Between a freezer's heat exchanger and the accumulator that guards its first compressor, a line carries R-404A vapour at about -40 °C, under at most 28 bar, through a machine deck at room temperature. In mm as x/y/z from the centreline, the cabinet's front and the ground, both ends enter upward-facing 9.5 mm sockets, 10 mm deep, with mouths at -130/580/260 on the exchanger and -55/370/290 on the accumulator; neither vessel moves. The line is wrapped in foam insulation 19 mm thick, which must pass under a 6 mm tube crossing at z 395, and the yearly need is 3,000.

Both sockets face up, so the simplest line is an arch: up from the exchanger, straight across 223 mm, and down into the accumulator. It has two bends and no joint between its ends.

The insulation sets the bend radius. Over a 9.5 mm tube it has an outside radius of 23.75 mm, so I bend the tube to 30 mm. At 20 mm the foam would have no room on the inside of the bend and would buckle, opening a path for moist air to the cold copper.

The top run is at z 345. The insulation there ends 23 mm below the crossing tube, and 25 mm of straight tube remains above the higher socket, so the end enters round and true.

I use 9.5 × 0.7 mm copper tube, about 357 mm long, which brazes directly into the sockets. At 28 bar its wall sees 2.8 × 8.1 / 1.4 = 16 MPa.

CAD program (FreeCAD, mm):

```python
"""First return. The origin is the tube's lower end in the exchanger's socket, at -130/580/250 from the brief's datum; the axes run the same way."""

import math
import FreeCAD as App
import Part
from FreeCAD import Vector

CLEARANCE = 75
FLOOR_T = 3
FLOOR = CLEARANCE + FLOOR_T
LARGE = (9.5, 0.7, 20)  # d, wall, bend
COLD = (*LARGE[:2], 30)  # wider bends for the lagging
SOCKET = 10
FOOT_H = 30
ACCUMULATORS = ((-30, 370, FOOT_H), (40, 750, FOOT_H))
EXCHANGER = (-180, 660)
ACC_IN = (-25, 0, 182)
BOIL_OUT = (50, -80, 182)


def port(vessel, mouth):
    """Where a tube ends in a vessel's socket."""
    return Vector(0, 0, FLOOR - SOCKET) + Vector(*vessel) + Vector(*mouth)


def arch(start, end, top):
    return [start, Vector(start.x, start.y, top), Vector(end.x, end.y, top), end]


def bent_tube(size, points):
    d, wall, radius = size
    points = [p - points[0] for p in points]
    edges = []
    start = points[0]
    for before, corner, after in zip(points, points[1:], points[2:]):
        back = (before - corner).normalize()
        on = (after - corner).normalize()
        half = back.getAngle(on) / 2
        reach = radius / math.tan(half)
        first, last = corner + back * reach, corner + on * reach
        middle = corner + (back + on).normalize() * (radius / math.sin(half) - radius)
        edges.append(Part.makeLine(start, first))
        edges.append(Part.Arc(first, middle, last).toShape())
        start = last
    edges.append(Part.makeLine(start, points[-1]))
    path = Part.Wire(edges)

    outer, inner = [
        path.makePipeShell([Part.Wire(Part.makeCircle(r, points[0], points[1]))], True, False)
        for r in (d / 2, d / 2 - wall)
    ]
    return outer.cut(inner)


result = bent_tube(COLD, arch(port(EXCHANGER, BOIL_OUT), port(ACCUMULATORS[0], ACC_IN), 345))
Part.show(result)
```
